Needed: a holder that clamps the root of a hollow silicone finger against a cap, airtight. 800 a year.

Datum: the finger's air axis at the cap's lower face, z = 0, x outward from the gripper's centre.

- Finger neck: x = -10 to 8, y = ±21, corners 2.5 mm inside and 7 mm outside. It is plain for 14.5 mm below the cap and swells below that.
- Round its top runs a lip, 2.5 mm wide and 3.8 mm thick, to be squeezed by about 15%.
- Cap outline: 35 mm along x by 59 mm, at full width from x = -13.5 to 5 and narrowing to 50 mm at both ends. Four M3 screws come through it at x = ±14.4, y = ±23 and reach 6 mm down. Its lower face is flat but for a spigot, which stands 8 mm down in the finger's mouth and backs the neck from inside.
- Neighbouring units stand at right angles. This one must stay within |y| = 45 + x.
- Air at 100 kPa pushes the finger off with about 40 N, and gripping bends its root with 0.9 N m.
- The gripper's mass counts, and food is handled below.

The lip needs a firm pocket. Mine is 3.2 mm deep, so closing the cap squeezes the 3.8 mm lip by 0.6 mm, or 16%. Along its straight sides the pocket is 1.1 mm wider than the lip, because silicone doesn't compress and must have somewhere to go. Its inner corners have an 8 mm radius and leave a 1.4 mm wall to the screw holes; square corners would cut into them.

Below the pocket the passage follows the neck with 0.1 mm of play and supports it down to 13.5 mm, just above the swelling.

The outside tapers in two slopes, from the cap's outline to a 2.5 mm rim round the neck, which removes metal that carries nothing. The cost is that the two outer M3 holes break through the slope after about 3 mm of full thread.

The shape is milled from 6061-T6 flat bar, slopes first, then pocket and threads. The edges that touch the silicone are broken by 0.3 mm.

The model, in build123d:

```python
"""Collar. Here z = 0 lies 12.5 above the cap's lower face, which is at SEAM_Z."""

from build123d import *

EDGE = 0.3  # broken edges
PLATE_T = 5
PAD_X = -10  # the finger's inner face, from its air port
BASE_H, BASE_W, BASE_X = 21, 59, 17.5
BASE_END_W, BASE_FLAT, BASE_CORNER_R = 50, (-13.5, 5), 3
CAP_H = 7.5
SEAM_Z = -PLATE_T - CAP_H
ROOT_Z = -PLATE_T - BASE_H
CORNER_SCREW = 3
CORNER_SCREWS = [(x, y) for x in (-14.4, 14.4) for y in (-23, 23)]
COLLAR_RIM, COLLAR_KNEE_H, COLLAR_KNEE_OUT, NECK_PLAY = 2.6, 4, 1.6, 0.1
NECK_W = 42
NECK_T = 18
NECK_PAD_R = 2.5
NECK_BACK_R = 7
LIP_OUT, LIP_T, LIP_SQUEEZE, LIP_ROOM, SEAT_R = 2.5, 3.8, 0.6, 1.1, 8  # squeezed by 16%, the lip fills 82% of its seat


def d_outline(x0, x1, width, pad_r, back_r):
    """The finger's section: small corners at the pad, round ones at the back."""
    with BuildSketch(mode=Mode.PRIVATE) as outline:
        with Locations(((x0 + x1) / 2, 0)):
            Rectangle(x1 - x0, width)
        fillet(outline.vertices().group_by(Axis.X)[-1], back_r)
        if pad_r:
            fillet(outline.vertices().group_by(Axis.X)[0], pad_r)
    return outline.sketch


def neck_outline(out=0):
    return d_outline(PAD_X - out, PAD_X + NECK_T + out, NECK_W + 2 * out, NECK_PAD_R + out, NECK_BACK_R + out)


def both_sides(half):
    """The corners of an outline that is symmetric about x, from those on its +y side."""
    return [*half, *((x, -y) for x, y in half[::-1] if y)]


def rounded(corners, radius):
    with BuildSketch(mode=Mode.PRIVATE) as outline:
        Polygon(*corners, align=None)
        fillet(outline.vertices(), radius)
    return outline.sketch


def level(part, z):
    """The flat faces at that height."""
    return part.faces().filter_by(Plane.XY).filter_by(lambda face: abs(face.center().Z - z) < 1e-4)


def base_outline():
    return rounded(both_sides([(BASE_X, BASE_END_W / 2), (BASE_FLAT[1], BASE_W / 2), (BASE_FLAT[0], BASE_W / 2), (-BASE_X, BASE_END_W / 2)]), BASE_CORNER_R)


def collar_slope(out):
    """The collar's lower outline, set out by so much."""
    return d_outline(PAD_X - COLLAR_RIM - out, PAD_X + NECK_T + COLLAR_RIM + out, NECK_W + 2 * (COLLAR_RIM + out), NECK_PAD_R + COLLAR_RIM + out, NECK_BACK_R + COLLAR_RIM + out)


def seat_outline():
    """The lip's seat; its round corners leave a wall to the corner screws."""
    out = LIP_OUT + LIP_ROOM
    return d_outline(PAD_X - out, PAD_X + NECK_T + out, NECK_W + 2 * out, SEAT_R, NECK_BACK_R + out)


knee_z = ROOT_Z + COLLAR_KNEE_H
with BuildPart() as collar:
    rows = ((ROOT_Z, 0), (knee_z, COLLAR_KNEE_OUT), (SEAM_Z + 1, COLLAR_KNEE_OUT + SEAM_Z + 1 - knee_z))
    loft([Plane.XY.offset(z) * collar_slope(out) for z, out in rows], ruled=True)
    extrude(Plane.XY.offset(SEAM_Z) * base_outline(), -BASE_H, mode=Mode.INTERSECT)
    chamfer(level(collar, SEAM_Z).edges(), EDGE)
    extrude(Plane.XY.offset(SEAM_Z) * neck_outline(NECK_PLAY), -BASE_H, mode=Mode.SUBTRACT)
    extrude(Plane.XY.offset(SEAM_Z) * seat_outline(), LIP_SQUEEZE - LIP_T, mode=Mode.SUBTRACT)  # seat of the root lip
    chamfer([edge for z in (ROOT_Z, SEAM_Z, SEAM_Z + LIP_SQUEEZE - LIP_T) for edge in level(collar, z)[0].inner_wires()[0].edges()], EDGE)
    with Locations(Plane.XY.offset(SEAM_Z)), Locations(*CORNER_SCREWS):
        Hole(CORNER_SCREW / 2)

result = collar.part
```
